Between a patient's back and the stiff sheet inside a walking harness something soft is needed, fixed to the sheet's front. The sheet is 248 mm wide and 535 mm high with 25 mm corners. From its lower edge, on its middle line, it has two windows 84 mm wide, from 228 to 354 and from 368 to 480 mm, and a 15 mm hole at 510 mm. The cloth behind has the same openings, 2 mm smaller all round. Eight rivet heads, 7 mm across and 2.4 mm high, stand on the sheet at 139 and 213 mm, 84 and 110 mm to each side. The back leans on it with about 200 N. Yearly need: 20.

Neither the rivet heads nor the sheet's edges may be felt. I use 8 mm foam, which leaves 5.6 mm over a 2.4 mm head, and cut no holes for the rivets, so the foam covers them all. The load is light: 200 N over about 114,000 mm² is under 2 kPa.

The outline repeats the sheet's, 248 × 535 mm with 25 mm corners, so no hard border stands out. The openings follow the cloth instead: windows 80 mm wide and an 11 mm hole. The foam therefore overhangs the sheet's window edges by 2 mm and keeps them off the back, while air still passes.

It is a flat piece cut straight from sheet by a beam, without a die, and glued on.

The part in CadQuery (millimetres):

```python
"""Back pad. Covers the stiffener and the heads of the buckles' rivets.

Heights (z) count from 200 mm below the stiffener's lower edge; the glued face is at y = 0.
"""

import cadquery as cq

WINDOW_W, WINDOWS, EYELET_Z, EYELET_D = 80, ((430, 552), (570, 678)), 710, 11
STIFF_X = 124
STIFF_LOW = 200
STIFF_TOP = 735
VEST_PAD_T = 8


def back_openings(thickness):
    """Windows and eyelet of the back panel."""
    openings = cq.Workplane("XZ", origin=(0, 0, EYELET_Z)).circle(EYELET_D / 2).extrude(-thickness)
    for low, high in WINDOWS:
        window = (
            cq.Workplane("XZ", origin=(0, 0, (low + high) / 2))
            .rect(WINDOW_W, high - low)
            .extrude(-thickness)
            .edges("|Y")
            .fillet(6)
        )
        openings = openings.union(window)
    return openings


thickness = VEST_PAD_T
openings = back_openings(thickness)

piece = (
    cq.Workplane("XZ", origin=(0, 0, (STIFF_LOW + STIFF_TOP) / 2))
    .rect(2 * STIFF_X, STIFF_TOP - STIFF_LOW)
    .extrude(-thickness)
    .edges("|Y")
    .fillet(25)
    .cut(openings)
)

result = piece
```
